A motor lead enters a robot's tilting head through a hollow bearing stub. It must be tied to the head just before it goes in, so that only the loop outside flexes. Datum: the tilt axis; x toward the tool, y square to it.

- Two posts with M4 threads stand on the head, at x 17, y ±9. Their ends are level, just outside the stub.
- Stub's bore: Ø56. The lead's plugs, up to Ø21, must still pass through it beside the posts.
- Tie point: 38 from the axis, at 60° from x toward y. Lead bundle: Ø8.
- The part swings ±120° inside a pocket of radius 76, with 25 free above the posts.
- The lead pulls with up to 30 N, in any direction, and must not be chafed.
- 300 a year.

Posts and tie point lie in one plane, so a flat plate with a finger is enough. It is laser-cut from 2 mm DC01, tumbled so that no sharp edge meets the lead, and powder-coated.

The plate covers the posts from x 11 outward and leaves about 39 mm of the bore open beside it, so a Ø21 plug passes. Two 4.5 mm holes take the M4 screws.

The finger is 8 wide and runs past the tie point, so a cable tie can close round finger and lead; the notch beside it gives the tie its way round. Pulled flatwise with 30 N, 11 mm from its root, the finger sees about 62 MPa, under the sheet's lowest yield of 140.

Along the finger, straight coated edges would hold the tie by friction only, and a 30 N pull toward the tip could slide it the last 13 mm and off. So each edge of the finger has a nick 6 wide and 1.5 deep, centred on the tie point, with rounded corners; a tie up to 4.8 wide lies in the two and cannot slide. The 5 mm left between the nicks see about 27 MPa from the flatwise pull, and about 48 from a pull along the finger, which acts at the lead's middle, 5 above the sheet's.

All corners are rounded and lie within 50 of the axis, well inside the pocket.

CAD program (build123d, mm):

```python
"""Cable carrier."""

from math import hypot
from build123d import *

CLEAR = {4: 4.5, 5: 5.5, 6: 6.6, 8: 9, 10: 11, 12: 13.5, 16: 17.5}


def outline(corners, eyes=(), blend=0):
    """A sketch through corners (u, v) or (u, v, radius), with round eyes (u, v, radius) blended into it."""
    if sum(a[0] * b[1] - a[1] * b[0] for a, b in zip(corners, [*corners[1:], corners[0]])) < 0:
        corners = corners[::-1]
    with BuildSketch() as sketch:
        with BuildLine():
            Polyline([c[:2] for c in corners], close=True)
        make_face()
        for u, v, radius in (c for c in corners if len(c) == 3):
            fillet(sketch.vertices().sort_by_distance((u, v, 0))[0], radius)
        for u, v, radius in eyes:
            with Locations((u, v)):
                Circle(radius)
        if blend:
            straight_ends = [end for edge in sketch.edges().filter_by(GeomType.LINE) for end in edge.vertices()]
            fillet([p for p in straight_ends if any(abs(hypot(p.X - u, p.Y - v) - r) < 1e-4 for u, v, r in eyes)], blend)
    return sketch.sketch


def holed_sheet(sketch, thickness, holes, windows=()):
    """A flat blank; holes: (points, diameter)."""
    with BuildPart() as part:
        with BuildSketch():
            add(sketch)
            for window in windows:
                add(window, mode=Mode.SUBTRACT)
            for points, d in holes:
                with Locations(*points):
                    Circle(d / 2, mode=Mode.SUBTRACT)
        extrude(amount=thickness)
    return part.part


CARRIER_POSTS = [(17, -9), (17, 9)]
CARRIER_SHEET = 2

# Nicks in the finger's edges, 6 wide and 1.5 deep at the tie point, keep the tie from sliding off the tip.
OUTER_NICK = [(23.68, 34.95, 0.5), (22.92, 33.66, 0.5), (17.75, 36.7, 0.5), (18.51, 37.99, 0.5)]
INNER_NICK = [(14.35, 30.99, 0.5), (15.12, 32.28, 0.5), (20.27, 29.19, 0.5), (19.5, 27.9, 0.5)]

arm = outline([(11, -15, 5), (44, -15, 12), (44, 23, 12), *OUTER_NICK, (10, 43, 3), (6, 36, 3), *INNER_NICK, (26, 24, 3), (11, 15, 4)])

result = holed_sheet(arm, CARRIER_SHEET, [(CARRIER_POSTS, CLEAR[4])])
```
